- Holds a drone's motor on the end of its arm, with the speed controller underneath, and carries off the controller's heat.
- Datum: where the arm's axis meets the rotor's (mm).
- Arm: 25 tube, ending 52 inboard, with a side hole for an M2.5 screw 66 inboard, on the left looking outboard. The housing must come off with hand tools.
- Motor: foot 57.9 across at +3.4, four M3 threads on a 25 circle at 45° to the arm, three 5 mm lead seals 22 outboard at 0 and ±11.8 sideways.
- Controller: 63 board, top face at -1, with a 2.5 thermal pad above it. Four M3 screws at radius 26.5, at 58, 125, 235 and 302° from outboard, hold board and cover.
- Cover: 71 across, closing from below on a gasket at -14.7.
- Cable seal for a 12 hole, 4.6 below the arm's axis. A lamp shines outward.
- Load: 74 N upward at the motor.
- Rain and dust.
- 1,800 a year.

Heat and load both ask for metal, and 1,800 a year pays for a die, so the housing is cast in A380 with 1.5° of draft and walls mostly 2.2 to 3 mm thick. A side slide forms the hollow sleeve and neck.

The cup is 72 mm across. Its deck lies 2 mm above the board, so the 2.5 mm pad is squeezed and passes heat into the casting. Four bosses reach down to the board and are tapped M3.

The arm goes into a 26 mm long sleeve, machined to 25.1 mm. It is slit underneath, and two M3 screws in lugs draw it shut; a set screw through the tube's side hole keeps the motor upright. At the sleeve's inner end 74 N × 52 mm stresses a 30 mm ring by only 3 MPa.

A shallow 58 mm recess centres the motor, whose screws are countersunk from inside. A wall with a 12 mm hole separates the wet sleeve from the controller. A notch in the rim takes the lamp's lens.

The part in CadQuery (millimetres):

```python
"""Pod housing."""

import math
import cadquery as cq

CLEAR = {2: 2.1, 2.5: 2.9, 3: 3.4, 4: 4.5}
KEY_SCREW = (2.5, 4)
KEY_AT = 14
SLIP = 0.1
ARM_D = 25
SLEEVE_MOUTH, SLEEVE_STOP = -78, -52
POD_D, POD_TOP, POD_RIM, POD_EDGE = 72, 4, -14.7, 2
POD_WALL, POD_DECK, DRAFT = 2.2, 1, 1.5
SEAT_D, SEAT_Z = 58, 3.4
SLEEVE_D, NECK_END, NECK_SECTION = 30, -32.5, (13.5, 3.8, 13.8)
RIB_X, RIB_SIZE, RIB_TOP, RIB_EDGE = -63, (24, 10, 3), 16.5, 0.8
NECK_BORE, NECK_WALL_X, NECK_ROOM, SLEEVE_STOCK = 23, -36.5, (10.8, 2.4, 11.2), 0.3
LUG_W, LUG_Z, LUG_KNEE, LUG_TOE, SLIT_W = 13.6, -21.5, -55, -42, 2.6
CLAMP_X, CLAMP_Z, CLAMP_FACE, CLAMP_SPOT = (-72, -59), -17.5, 6, 6
GROMMET_D = 12
GROMMET_Z = -4.6
GROMMET_END = -31
POST_R, POST_ANGLES, POD_BOSS = 26.5, (58, 125, 235, 302), 8
LENS_TOP = -3
WINDOW_W = 12
ESC_TOP = -1
PHASE_X = 22
PHASE_Y = (-11.8, 0, 11.8)
PHASE_HOLE = 5
MOTOR_PCD = 25


def turned(*corners):
    """Revolves an outline of (diameter, z) corners about Z."""
    outline = [(d / 2, z) for d, z in corners]
    return cq.Workplane("XZ").polyline(outline).close().revolve(360, (0, 0, 0), (0, 1, 0))


def rod(start, way, d, length):
    """A cylinder from a point along a direction: a cross hole, or a pin."""
    return cq.Solid.makeCylinder(d / 2, length, cq.Vector(*start), cq.Vector(*way))


def copies(part, points):
    """The part repeated at points of the XY plane."""
    return cq.Workplane("XY").pushPoints(points).eachpoint(lambda loc: part.val().moved(loc))


def polar(r, angle):
    return (r * math.cos(math.radians(angle)), r * math.sin(math.radians(angle)))


def taper(height):
    """What the draft takes off a diameter over that height."""
    return 2 * abs(height) * math.tan(math.radians(DRAFT))


def oval(x, half_width, above, below):
    """A section of the pod's neck, widest at the arm's axis."""
    return cq.Wire.assembleEdges([
        cq.Edge.makeEllipse(
            half_width, high,
            pnt=cq.Vector(x, 0, 0), dir=cq.Vector(1, 0, 0), xdir=cq.Vector(0, 1, 0),
            angle1=start, angle2=start + 180,
        )
        for high, start in ((above, 0), (below, 180))
    ])


def posts():
    return [polar(POST_R, angle) for angle in POST_ANGLES]


def motor_screws():
    return [polar(MOTOR_PCD / 2, 45 + 90 * k) for k in range(4)]


def sleeve_core():
    """The hollow of sleeve and neck as cast."""
    r = NECK_BORE / 2
    sleeve = cq.Solid.makeCone(
        ARM_D / 2 - SLEEVE_STOCK,
        ARM_D / 2 - 3 * SLEEVE_STOCK,
        SLEEVE_STOP - SLEEVE_MOUTH - SLEEVE_STOCK,
        cq.Vector(SLEEVE_MOUTH, 0, 0),
        cq.Vector(1, 0, 0),
    )
    neck = cq.Solid.makeLoft([oval(SLEEVE_STOP - SLEEVE_STOCK, r, r, r), oval(NECK_WALL_X, *NECK_ROOM)])
    return cq.Workplane(obj=sleeve).union(neck)


def pod_casting():
    r, inside, w = SLEEVE_D / 2, POD_D - 2 * POD_WALL - taper(POD_RIM), LUG_W / 2
    flank = taper(LUG_Z + 10) / 2
    flanks = (
        cq.Workplane("YZ", origin=(SLEEVE_MOUTH, 0, 0))
        .polyline([(-w, -10), (-w + flank, LUG_Z), (w - flank, LUG_Z), (w, -10)])
        .close()
        .extrude(-SLEEVE_MOUTH)
        .edges("|X and <Z")
        .fillet(1)
    )
    lug = (
        cq.Workplane("XZ")
        .polyline([(SLEEVE_MOUTH, -10), (SLEEVE_MOUTH, LUG_Z), (LUG_KNEE, LUG_Z), (LUG_TOE, -12), (LUG_TOE, -10)])
        .close()
        .extrude(LUG_W, both=True)
        .intersect(flanks)
    )

    length, width, corner = RIB_SIZE
    rib = (
        cq.Workplane("XY", origin=(RIB_X, 0, ARM_D / 2))
        .placeSketch(cq.Sketch().rect(length, width).vertices().fillet(corner))
        .extrude(RIB_TOP - ARM_D / 2, taper=2 * DRAFT)
        .faces(">Z")
        .edges()
        .fillet(RIB_EDGE)
    )

    boss = turned((0, ESC_TOP), (POD_BOSS, ESC_TOP), (POD_BOSS + 0.4, POD_DECK), (0, POD_DECK))
    hollow = (
        turned((0, POD_RIM), (inside, POD_RIM), (inside - taper(POD_RIM - POD_DECK), POD_DECK), (0, POD_DECK))
        .edges(">Z")
        .fillet(1)
        .cut(copies(boss, posts()))
    )

    slit = (
        cq.Workplane("XY", origin=(SLEEVE_MOUTH, 0, -10))
        .slot2D(2 * (SLEEVE_STOP - SLEEVE_MOUTH - 1), SLIT_W)
        .extrude(LUG_Z + 9, taper=-DRAFT)
    )

    return (
        turned((0, POD_RIM), (POD_D - taper(POD_RIM), POD_RIM), (POD_D, 0), (POD_D - taper(POD_TOP), POD_TOP), (0, POD_TOP))
        .edges(">Z")
        .fillet(POD_EDGE)
        .union(rod((SLEEVE_MOUTH, 0, 0), (1, 0, 0), SLEEVE_D, SLEEVE_STOP - SLEEVE_MOUTH + 2))
        .union(cq.Solid.makeLoft([oval(SLEEVE_STOP + 2, r - 0.2, r - 0.2, r - 0.2), oval(NECK_END, *NECK_SECTION)]))
        .union(lug)
        .union(rib)
        .cut(hollow)
        .cut(sleeve_core())
        .cut(slit)
        .cut(window(inside / 2 - 2))
    )


def window(x):
    """The notch for the lamp's lens in the pod's wall."""
    w, top = WINDOW_W / 2, LENS_TOP - 1
    return (
        cq.Workplane("YZ", origin=(x, 0, 0))
        .polyline([(-w, POD_RIM), (w, POD_RIM), (w - 0.4, top), (0.4 - w, top)])
        .close()
        .extrude(8)
        .edges("|X and >Z")
        .fillet(1.5)
    )


# The sleeve clamps a 25 mm tube, and a set screw in a hole of the tube keeps it upright; the motor stands on four M3 on a 25 mm circle
housing = (
    pod_casting()
    .cut(rod((0, 0, SEAT_Z), (0, 0, 1), SEAT_D, 1))
    .cut(rod((SLEEVE_STOP, 0, 0), (-1, 0, 0), ARM_D + SLIP, SLEEVE_STOP - SLEEVE_MOUTH))
    .cut(rod((SLEEVE_STOP, 0, GROMMET_Z), (1, 0, 0), GROMMET_D, GROMMET_END - SLEEVE_STOP))
    .cut(rod((SLEEVE_STOP - KEY_AT, 0, 0), (0, 1, 0), KEY_SCREW[0], SLEEVE_D))
)
for x in CLAMP_X:
    housing = (
        housing
        .cut(rod((x, -CLAMP_FACE, CLAMP_Z), (0, -1, 0), CLAMP_SPOT, LUG_W))
        .cut(rod((x, 0, CLAMP_Z), (0, -1, 0), CLEAR[3], LUG_W))
        .cut(rod((x, 0, CLAMP_Z), (0, 1, 0), 3, LUG_W))
    )

motor_hole = turned((0, POD_DECK), (6.8, POD_DECK), (CLEAR[3], POD_DECK + 1.7), (CLEAR[3], POD_TOP), (0, POD_TOP))
post_holes = (
    cq.Workplane("XY", origin=(0, 0, ESC_TOP))
    .pushPoints(posts())
    .circle(3 / 2)
    .extrude(POD_TOP - ESC_TOP)
)
phase_holes = (
    cq.Workplane("XY", origin=(0, 0, POD_DECK))
    .pushPoints([(PHASE_X, y) for y in PHASE_Y])
    .circle(PHASE_HOLE / 2)
    .extrude(POD_TOP - POD_DECK)
)

result = housing.cut(copies(motor_hole, motor_screws())).cut(post_holes).cut(phase_holes)
```
